The rear of a plastic cartridge tray is open at the top, and its left wall can lean away from the motor bracket at the right. Join the two so that their distance is fixed.

Datum is the bracket's near face. The bracket is 1.3 mm thick there, with a 1.98 mm hole. The wall's outer face is 105.6 mm to the left; the wall is 1.5 thick, with a 3.03 mm hole in line. A gear turns 5.2 mm to the right of the datum, so nothing may reach it.

A motor's can passes 2 mm below the holes' axis, and a 4 mm shaft runs parallel, 6 mm ahead. Of the joint's two ends, only the left is open to the fitter. Expect no more than 10 N along the joint, from handling. The tray is one of 2,000 a year, and there is no room for nuts or screw heads.

Access from the left only, and no room for nuts, suggest a plain rod pressed in from that side.

It is 3 mm ground bar, which clears the motor by 0.5. A spigot, 2.02 across and 2 long, presses into the bracket's hole and ends 3.2 short of the gear. The shoulder behind it meets the bracket, which sets the rod's depth but not yet the wall's place. From shoulder to left end it is 105.8, about 0.2 proud of the wall.

The left end is knurled. The smooth rod slips through the wall's 3.03 hole nearly all the way, and the knurl bites only as the shoulder arrives. It grips the wall wherever that stands, and its push bends the wall toward the bracket. So while the rod is pressed in, a fixture let down through the open top must back the wall from inside, with the wall's outer face 105.6 from the bracket's near face. The chamfer on the left end comes last, and only breaks the edge.

A plain end, 3.00 across, would be 0.03 loose in its hole and wouldn't hold the wall. The knurl is straight, with crests 0.5 apart, and 3.1 across them: 0.07 more than the hole, so they bite 0.035 deep. It runs from 0.3 to 1.8 from the left end, and its last 0.3 tapers down to the bar to lead it in. Some 19 crests, each bearing on a strip 0.07 wide and 1.2 long, make 1.6 mm². At 100 N/mm², about half the hardness of the tray's glass-filled PBT to allow for creep, and a friction of 0.2, they hold roughly 30 N against the 10 expected.

Strength is no question at 10 N. Free-cutting 303 stainless turns cleanly and needs no plating; only the two ends are worked.

The model, in CadQuery:

```python
"""Tie rod. It slips through the left wall until its shoulder meets the motor bracket; only then does its knurled end bite. The knurl is drawn as a cylinder over its crests.

z = 0 is the rod's left end, and z points right; the bracket's near face, the brief's datum, is at z = 105.83."""

from math import radians, tan
import cadquery as cq

WALL = 2
DRAFT = 0.6
LEAD_IN = 0.3
TRAY_Z = 20
TRAY_TOP = TRAY_Z + WALL
PIN_D = 2
PINION_SEAT = 2.02
SHAFT_D = 3
KNURL_D = 3.1  # over the crests; the wall's hole is 3.03
KNURL_END = 1.8  # from the rod's left end
TRAY_X = 58
TIE_ROD = (73, 44)
BRACKET_X = 47.6


def drafted(height):
    """How far a moulded wall has drawn in at that height."""
    return height * tan(radians(DRAFT))


TIE_ROD_L, TIE_SPIGOT = TRAY_X + BRACKET_X + drafted(TIE_ROD[1] - TRAY_TOP), 2
TIE_ROD_PROFILE = [(0, 0), (KNURL_D / 2 - LEAD_IN, 0), (KNURL_D / 2, LEAD_IN), (KNURL_D / 2, KNURL_END - LEAD_IN), (SHAFT_D / 2, KNURL_END),
                   (SHAFT_D / 2, TIE_ROD_L), (PINION_SEAT / 2, TIE_ROD_L),
                   (PINION_SEAT / 2, TIE_ROD_L + TIE_SPIGOT - LEAD_IN), (PIN_D / 2 - 0.2, TIE_ROD_L + TIE_SPIGOT), (0, TIE_ROD_L + TIE_SPIGOT)]

tie = cq.Workplane("XZ").polyline(TIE_ROD_PROFILE).close().revolve(360, (0, 0, 0), (0, 1, 0))

result = tie
```
